The top of each inflatable float needs a soft, non-slip surface amidships, to spare the coated cloth when wet hands and gear rest on it.

Datum: a point on the float's centre line, on the deck surface; x across, y aft.

- The deck is flat to x = ±59 and then rounds off gently.
- Forward lies another pad. Its aft edge is an arc of 106.7 mm radius that bulges aft to y = -172 on the centre line. Leave an even gap of 4 mm.
- Aft lies a square reinforcing patch, 104 x 104 with 30 mm corners, starting at y = 178. Stay off it.
- A rail runs 15 mm above the deck and must not touch.

The float is inflated and deflated often and lives in sun and water. The piece is bonded over its whole face. Two per boat, 200 a year.

Closed-cell EVA foam is soft, grips when wet and bends with the float as it is rolled up. I cut it flat from 2 mm sheet. That leaves 13 mm below the rail.

The forward edge follows the neighbouring pad: its arc of 106.7 mm plus the 4 mm gap gives a hollow of 110.7 mm radius, 19 mm deep over the pad's width. I use the same hollow aft, where it passes the corners of the reinforcing patch with more than 6 mm to spare. With both ends alike, the pad can't be bonded on the wrong way round.

The width is 124 mm. It covers the whole flat and runs 3 mm onto the rounding on each side, where the deck has dropped by less than half a millimetre and thin foam follows easily. Overall length is 374 mm at the sides and 336 mm on the centre line.

The model, in CadQuery:

```python
"""Deck pad."""

import cadquery as cq

PAD_HALF, PAD_END, PAD_SAG, PAD_T = 62, 187, 19, 2

result = (
    cq.Workplane("XY")
    .moveTo(-PAD_HALF, PAD_END)
    .threePointArc((0, PAD_END - PAD_SAG), (PAD_HALF, PAD_END))
    .lineTo(PAD_HALF, -PAD_END)
    .threePointArc((0, -PAD_END + PAD_SAG), (-PAD_HALF, -PAD_END))
    .close()
    .extrude(PAD_T)
)
```
